- Two tasks on a server's sliding side member: lock the member onto the server's front pin, and stop the server when it is partly drawn out of its rail.
- Datum: centre of the front pin, whose head is 7.5 mm in diameter. The head comes up through a keyhole in the member's web, 8.5 mm in diameter and centred 6.5 mm behind the datum, then slides forward to the datum. The lock sits behind the head, lets it enter unaided, and is lifted by a fingernail.
- Mounting: two 3 mm rivets, 40.5 and 48.5 mm behind the datum, on the member's web.
- Space: 15.4 mm between the member's walls. The rail's web passes 4.0 to 5.0 mm above the member's web.
- Stop: a rail window 10 mm long and 8.5 mm wide. Its front edge must be caught 120 mm behind the datum. Sliding in must not catch; a finger frees the stop.
- A guide tab, 3.5 x 0.9 mm, stands 153.5 mm behind the datum and 1 mm off centre.
- Tug on the stop: 100 N.
- 400,000 a year.

One leaf does both tasks, with the rivets between them. Forward of the rivets, a 10 mm wide arm ends in a 5 mm pawl bent down behind the pin's head. Two flat ears beside it give a fingernail a hold. Their tops are 3.96 mm above the member's web, just under the rail's lowest position.

Rearward, the leaf rises in a long arch that the rail's web holds down. On its slope is a pressed hood, 7.5 mm wide and 1.5 mm high. Its front is sheared square to catch the window's edge, while its rear slopes away so that sliding in pushes it down. The hood is closed on its other sides, which stiffens it against the tug. A shallow rib stiffens the slope where the finger presses.

The arch's tail slides on the web, with a slot round the guide tab.

The strip is 0.76 mm stainless 420. Hard strip would tear at the hood, so the spring is formed soft and hardened to 45 HRC.

The part in CadQuery (millimetres):

```python
"""Lock spring. x runs rearward from the member's front tip, with the front pin's centre at x = 14.5; z = 0 is the middle of the riveted part."""

from math import atan2, degrees
import cadquery as cq

MEMBER_H = 4.9
GUIDE_X = 168
GUIDE_Y = 1
LEAF_T, LEAF_CORNER = 0.76, 0.7
RIVET_HOLE = 3.2
LOCK_RIVETS, LOCK_W, LOCK_ARM_W, LOCK_ARM_X, LOCK_R = (55, 63), 11.5, 10, 44, 1.5
HUMP_Z, EAR_X, EAR_ROOT, EAR_W, EAR_SLIT, PIN_PAWL_W = 3.2, 16.5, 22.3, 12.6, 1, 5  # the ears lie flat and reach forward, for a fingernail
LOCK_LINE = [(EAR_X, HUMP_Z), (25.5, HUMP_Z), (27.8, 0), (69, 0), (144, 4.4), (173, -0.05), (175.5, 2)]
PIN_PAWL_LINE = [(EAR_ROOT, HUMP_Z), (20.3, HUMP_Z), (18.8, 0.1)]
LOCK_RIB, LOCK_RIB_L, LOCK_RIB_W, LOCK_RIB_H = 31.5, 53, 5.5, 0.5  # along the front slope
CATCH_X, CATCH_L, CATCH_W, CATCH_H = 66, 6.5, 7.5, 1.5  # along the front slope; a pressed hood whose stop face is sheared square
GUIDE_SLOT = (5, 2.4)


def bent(line, t, r):
    """Section of a sheet along its middle line, with the inside radius r at each corner."""
    points = [cq.Vector(*p) for p in line]
    normals = [cq.Vector(p.y - q.y, q.x - p.x).normalized() for p, q in zip(points, points[1:])]
    left, right = [], []
    for p, m, n in zip(points, normals[:1] + normals, normals + normals[-1:]):
        mitre = (m + n) * (t / 2 / (1 + m.dot(n)))
        r_left, r_right = (r, r + t) if m.cross(n).z > 0 else (r + t, r)
        left.append((p.x + mitre.x, p.y + mitre.y, r_left))
        right.append((p.x - mitre.x, p.y - mitre.y, r_right))
    for side in (left, right):  # the ends stay square
        side[0], side[-1] = side[0][:2], side[-1][:2]
    return rounded(left + right[::-1])


def rounded(corners):
    """Outline through corners (x, y) or (x, y, radius)."""
    outline = cq.Sketch().polygon([c[:2] for c in corners + corners[:1]])
    for x, y, r in (c for c in corners if len(c) == 3):
        outline = outline.vertices(cq.selectors.NearestToPointSelector((x, y, 0))).fillet(r).reset()
    return outline


def rib(length, width, height):
    """The swelling of a pressed rib, with walls at 45 degrees."""
    return cq.Workplane().slot2D(length, width).extrude(height, taper=45)


def hood():
    """The swelling of the catch: closed on three sides, with its stop face at x = 0."""
    side = cq.Workplane("XZ").polyline([(0, 0), (CATCH_L, 0), (0, CATCH_H)]).close().extrude(CATCH_W / 2, both=True)
    return (
        cq.Workplane("YZ")
        .polyline([(-CATCH_W / 2, 0), (CATCH_W / 2, 0), (CATCH_W / 2 - CATCH_H, CATCH_H), (CATCH_H - CATCH_W / 2, CATCH_H)])
        .close()
        .extrude(CATCH_L)
        .intersect(side)
    )


LOCK_EDGE = [(EAR_X, PIN_PAWL_W / 2 + EAR_SLIT, LEAF_CORNER), (EAR_X, EAR_W / 2, 1.5), (EAR_ROOT, EAR_W / 2, LEAF_CORNER),
             (EAR_ROOT + 1.5, LOCK_ARM_W / 2, LEAF_CORNER), (LOCK_ARM_X, LOCK_ARM_W / 2), (LOCK_ARM_X + 3, LOCK_W / 2)]  # an ear and the narrower lifting arm

(x0, _), (x1, z1) = LOCK_LINE[3:5]
slope = cq.Location((x0, 0, 0), (0, -degrees(atan2(z1, x1 - x0)), 0))
half = [(EAR_ROOT, PIN_PAWL_W / 2 + EAR_SLIT), *LOCK_EDGE, (LOCK_LINE[-1][0] + 1, LOCK_W / 2)]

outline = (
    cq.Workplane()
    .placeSketch(rounded([(x, -y, *r) for x, y, *r in half] + half[::-1]))
    .extrude(MEMBER_H, both=True)
)
rivet_holes = cq.Workplane().pushPoints([(x, 0) for x in LOCK_RIVETS]).cylinder(2 * MEMBER_H, RIVET_HOLE / 2)
guide_slot = cq.Workplane().box(*GUIDE_SLOT, 2 * MEMBER_H).edges("|Z").fillet(0.8).translate((GUIDE_X, GUIDE_Y, 0))
pin_pawl = cq.Workplane("XZ").placeSketch(bent(PIN_PAWL_LINE, LEAF_T, LOCK_R)).extrude(PIN_PAWL_W / 2, both=True)

spring = (
    cq.Workplane("XZ")
    .placeSketch(bent(LOCK_LINE, LEAF_T, LOCK_R))
    .extrude(EAR_W / 2, both=True)
    .intersect(outline)
    .cut(rivet_holes)
    .cut(guide_slot)
    .faces(">X")
    .edges("not |Y")
    .fillet(LEAF_CORNER)
    .union(pin_pawl)
)

pressed = [
    rib(LOCK_RIB_L, LOCK_RIB_W, LOCK_RIB_H).translate((LOCK_RIB, 0, 0)),
    hood().translate((CATCH_X, 0, 0)),
]
for swelling in pressed:
    spring = spring.union(cq.Workplane(obj=swelling.val().moved(slope * cq.Location((0, 0, LEAF_T / 2)))))
for swelling in pressed:
    spring = spring.cut(cq.Workplane(obj=swelling.val().moved(slope * cq.Location((0, 0, -LEAF_T / 2)))))

result = spring
```
